A potentiometer reads the knee angle of an exoskeleton through a pinion, and needs a bracket on the thigh plate. Take the knee axis as origin, with z = 0 on the plate's face.

The gear on the knee has module 1 and 112 teeth. The pinion has 32 teeth and occupies z = 1 to 8, with its axis on the x axis. The potentiometer's mounting face is 9 mm above the pinion's top. Its M10 bush is 8.5 mm long, points down to the pinion and takes a 5 mm nut. Two M3 screws come up through the plate at (61.5, −23) and (55, −36).

A drive housing of 60 mm radius turns about the knee beside the bracket. A cover's wall stands 90 mm from the axis, and another sensor swings past, so stay within 50° of the x axis. Loads are only those of the pinion. Two a year.

The loads are tiny and the space is awkward, which suits a powder-printed nylon bracket: the overhanging ear costs nothing extra.

The mounting face must be 9 + 8 = 17 mm above the plate. The ear there is 3 mm thick, so the 8.5 mm bush passes through it and still fills the 5 mm nut. A 37 mm pocket underneath clears the pinion's 34 mm tip circle. It is wider than the arm, so the pinion is open to both sides and the ear reaches over it from a solid foot.

True gear spacing is (112 + 32) / 2 = 72 mm. The hole is at 72.3, because a printed part scatters by a few tenths and a tight mesh would bind; the cost is slightly more backlash.

The inner side is cut to a 60.8 mm radius, 0.8 mm clear of the housing. The foot's two 4 mm holes take heat-set M3 inserts, as screws would soon strip bare nylon.

The model, in build123d:

```python
"""Pot bracket."""

import math
from functools import cache
from build123d import *

PLATE = 10  # thickness of the thigh's plates
HOUSING_D = 120
HOUSING_Z = 6
KNEE_Z = 18
POT_MODULE, RING_TEETH, PINION_TEETH = 1, 112, 32
POT_R = POT_MODULE * (RING_TEETH + PINION_TEETH) / 2
THIGH_POT_R = POT_R + 0.3  # room for the scatter of its printed bracket
POT_BUSH = 10
EAR_T = 3
POT_FOOT = [(61.5, -23), (55, -36)]  # screws of the thigh's bracket


def boss(d, z0, z1, spots=((0, 0),), mode=Mode.ADD):
    with Locations(*[(x, y, (z0 + z1) / 2) for x, y in spots]):
        Cylinder(d / 2, abs(z1 - z0), mode=mode)


def holes(d, z0, z1, spots=((0, 0),), mouth=None):
    """Holes from the face at z0 to z1; mouth is the diameter of a 90 degree lead-in or countersink at z0."""
    boss(d, z0, z1, spots, Mode.SUBTRACT)
    if mouth:
        deep = (mouth - d) / 2
        with Locations(*[(x, y, z0 + math.copysign(deep / 2, z1 - z0)) for x, y in spots]):
            Cone(*((mouth / 2, d / 2) if z1 > z0 else (d / 2, mouth / 2)), deep, mode=Mode.SUBTRACT)


@cache
def make_pot_bracket():
    """Stands on the inner plate and holds the potentiometer that reads shank against thigh.

    z = 0 is the plate's far face; the face that the bracket stands on, the brief's z = 0, is at z = PLATE.
    """
    top = KNEE_Z + HOUSING_Z
    with BuildPart() as bracket:
        with BuildSketch(Plane.XY.offset(PLATE)):
            with BuildLine():
                CenterArc((POT_R, 0), 11, 0, 180)
                Polyline((POT_R - 11, 0), (50, -34), (50, -41), (59, -43), (POT_R + 11, -8), (POT_R + 11, 0))
            make_face()
            Circle(HOUSING_D / 2 + 0.8, mode=Mode.SUBTRACT)
        extrude(amount=top + EAR_T - PLATE)
        holes(POT_MODULE * (PINION_TEETH + 5), PLATE, top, [(THIGH_POT_R, 0)])
        holes(POT_BUSH + 0.2, top, top + EAR_T, [(THIGH_POT_R, 0)])
        holes(4, PLATE, PLATE + 12, POT_FOOT)
    return bracket.part


result = make_pot_bracket()
```
